A safety laser scanner hangs upside down in the nose of a driverless car carrier, and this part holds it. The scanner weighs 1.15 kg and measures 112 × 110 mm in plan. It is fixed through its top face by four M5 screws on an 80 × 52 mm pattern, centred 62 mm in front of an upright 10 mm steel plate. The plate has two M6 threads, 80 mm apart and 44 mm above the scanner's top; cable windows leave 170 mm of its width free there. The hood's inside is 167 mm in front of the plate. The scan must stay level within 0.1° out to 5.5 m, and the scanner has to be changed without removing the bracket. 200 a year, in a dry hall.

What matters here is stiffness, since a tilted bracket tilts the scan. An angle folded from 4 mm mild steel, 112 mm wide like the scanner, is ample: 11 N at 62 mm bends the shelf by about 0.01°.

The shelf reaches 100 mm forward, enough to hold all four M5 screws, which go in from above. The leg turns upward, 58 mm high. That puts the two M6 screws above the scanner, so both sets can be reached while it hangs there, and the scanner comes off alone.

The part is laser-cut flat with all its holes and folded once. The bend has an inside radius of 4 mm, and the nearest holes lie well away from it, so folding doesn't pull them out of shape. Clearance holes of 6.6 and 5.5 mm leave a little room to square the scanner up, but not to tip it fore and aft. That tilt follows the fold, which a press brake holds to about ±0.5°, or 48 mm at 5.5 m, so the bracket alone would miss the 0.1°. Shim washers therefore go between shelf and scanner: one of 0.5 mm on each M5 screw, which keeps the scanner's flat top clear of the shelf, and further ones of 0.1 mm on the front or the rear pair. Over the 52 mm between the pairs, 0.5° takes about 0.45 mm, and each 0.1 mm tips the scan by 0.11°, so it can be set within 0.06°. The scanner hangs up to 1 mm lower for them, and M5 × 12 screws still reach 7 mm into it. The level is set with the scanner hanging in the carrier, and again whenever the scanner is changed.

CAD program (OpenSCAD, mm):

```openscad
// Sensor bracket.

$fn = 96;
eps = 0.01;

CLEAR_5 = 5.5;  // ISO 273
CLEAR_6 = 6.6;

function grid(xs, ys) = [for (x = xs, y = ys) [x, y]];

SENSOR_T = 4;
SENSOR_REACH = 100;
SENSOR_LEG = 58;
SENSOR_WIDTH = 112;
SENSOR_LEG_HOLES = grid([-40, 40], [44]);
SCANNER_Y = -62;  // from the end plate
SCANNER_HOLES = grid([-40, 40], [-26, 26]);

// Points along an arc from angle a to angle b.
function arc(centre, r, a, b, steps = 24) =
    [for (i = [0:steps])
        let (angle = a + (b - a) * i / steps)
        centre + r * [cos(angle), sin(angle)]];

// A hole down from the face at z = 0.
module drill(d, depth) {
    translate([0, 0, -depth - eps])
        cylinder(d = d, h = depth + 2 * eps);
}

// The sheet's section, with a bend of one thickness inside.
module bent_line(reach, leg, t) {
    centre = [-2 * t, 2 * t];
    polygon(concat(
        [[0, leg]],
        arc(centre, 2 * t, 0, -90),
        [[-reach, 0], [-reach, t]],
        arc(centre, t, -90, 0),
        [[-t, leg]]
    ));
}

module bracket() {
    t = SENSOR_T;
    difference() {
        rotate([90, 0, 90])
            linear_extrude(SENSOR_WIDTH, center = true)
                bent_line(SENSOR_REACH, SENSOR_LEG, t);

        for (p = SENSOR_LEG_HOLES)
            translate([p[0], 0, p[1]])
                rotate([-90, 0, 0])
                    drill(CLEAR_6, t);

        // shim washers under these level the scanner
        for (p = SCANNER_HOLES)
            translate([p[0], SCANNER_Y + p[1], t])
                drill(CLEAR_5, t);
    }
}

bracket();
```
